Hand levers on a tracked carrier pull rods, and this arm turns each rod's pull into the rotation of a shaft that works a steering brake or the clutch. The shaft is of 42CrMo4; its end, the datum, is 21.94 mm in diameter and stands 14.5 mm beyond its shoulder; the rod's 12 mm pin sits 150 mm from the shaft's axis and pulls with up to 1,000 N at right angles to the arm, which swings about 9 degrees. With three arms on a machine, 600 are needed a year, for use outdoors in mud.

The load lies in the arm's own plane, so a flat plate on edge carries it well. I cut it by laser from 9.53 mm S355, which welds readily; 5 mm of the shaft's end stands through for the weld. The shaft's 42CrMo4 hardens and can crack beside a weld made cold, so the joint is preheated to about 250 °C, welded with low-hydrogen filler and left to cool slowly.

The moment falls from 150 N m at the shaft to nothing at the pin, and the outline follows it. The arm tapers from 44 mm wide at the shaft to about 20 mm, then narrows to a waist of 14.5 mm where its round end meets the eye. Stress is about 55 MPa across the bore and stays near 50 MPa along most of the taper, so little metal is idle. At the waist it is 39 MPa; even if the sharp corners there treble it, that is a third of the steel's yield strength.

The bore is 22.2 mm, a slip fit that lets the arm be set to its angle before welding. The eye is 30 mm across with a 12.4 mm hole for the pin. Tumbling takes off the burrs left by cutting, and paint protects the arm.

CAD program (build123d, mm):

```python
"""Control arm."""

from math import asin, atan2, cos, degrees, dist, pi, radians, sin, tan
from build123d import *

def polar(radius, angle, centre=(0, 0)):
    return centre[0] + radius * cos(radians(angle)), centre[1] + radius * sin(radians(angle))


THIN_PLATE = 9.53
ARM_LONG = 150
ARM_SEAT = 22


def path(points):
    """The lines and arcs round a closed outline, as (start, middle of the arc or None, end)."""
    points = [p for p, q in zip(points, points[1:] + points[:1]) if dist(p[:2], q[:2]) > 1e-6]
    corners = []
    for a, b, c in zip(points[-1:] + points[:-1], points, points[1:] + points[:1]):
        here, size = Vector(b[:2]), b[2] if len(b) > 2 else 0
        back, on = (Vector(a[:2]) - here).normalized(), (Vector(c[:2]) - here).normalized()
        half = radians(back.get_angle(on)) / 2
        leg = size / tan(half) if size > 0 else -size
        middle = here + (back + on).normalized() * (size / sin(half) - size) if size > 0 else None
        corners.append((here + back * leg, middle, here + on * leg))
    steps = [step for corner, after in zip(corners, corners[1:] + corners[:1]) for step in (corner, (corner[2], None, after[0]))]
    return [step for step in steps if (step[2] - step[0]).length > 1e-6]


def outline(points, plane=Plane.XY):
    with BuildSketch(plane) as sketch:
        with BuildLine():
            for start, middle, end in path(points):
                Line(start, end) if middle is None else ThreePointArc(start, middle, end)
        make_face()
    face = sketch.sketch.face()
    return face if face.normal_at().dot(plane.z_dir) > 0 else -face


def hull(circles):
    """Corners, with their radii, of a band round circles (x, y, r) that are listed anticlockwise."""
    ways = [atan2(b[1] - a[1], b[0] - a[0]) - asin((b[2] - a[2]) / dist(a[:2], b[:2])) for a, b in zip(circles, circles[1:] + circles[:1])]
    corners = []
    for (x, y, r), come, go in zip(circles, ways[-1:] + ways[:-1], ways):
        bend = (go - come) % (2 * pi)
        count = 1 + int(bend / 2)
        corners += [(*polar(r / cos(bend / count / 2), degrees(come + bend * (k + 0.5) / count) - 90, (x, y)), r) for k in range(count)]
    return corners


with BuildPart() as arm:
    with BuildSketch():
        add(outline(hull([(0, 0, 22), (ARM_LONG - 20, 0, 10)])))
        with Locations((ARM_LONG, 0)):
            Circle(15)
            Circle(6.2, mode=Mode.SUBTRACT)
        Circle(ARM_SEAT / 2 + 0.1, mode=Mode.SUBTRACT)
    extrude(amount=THIN_PLATE)

result = arm.part
```
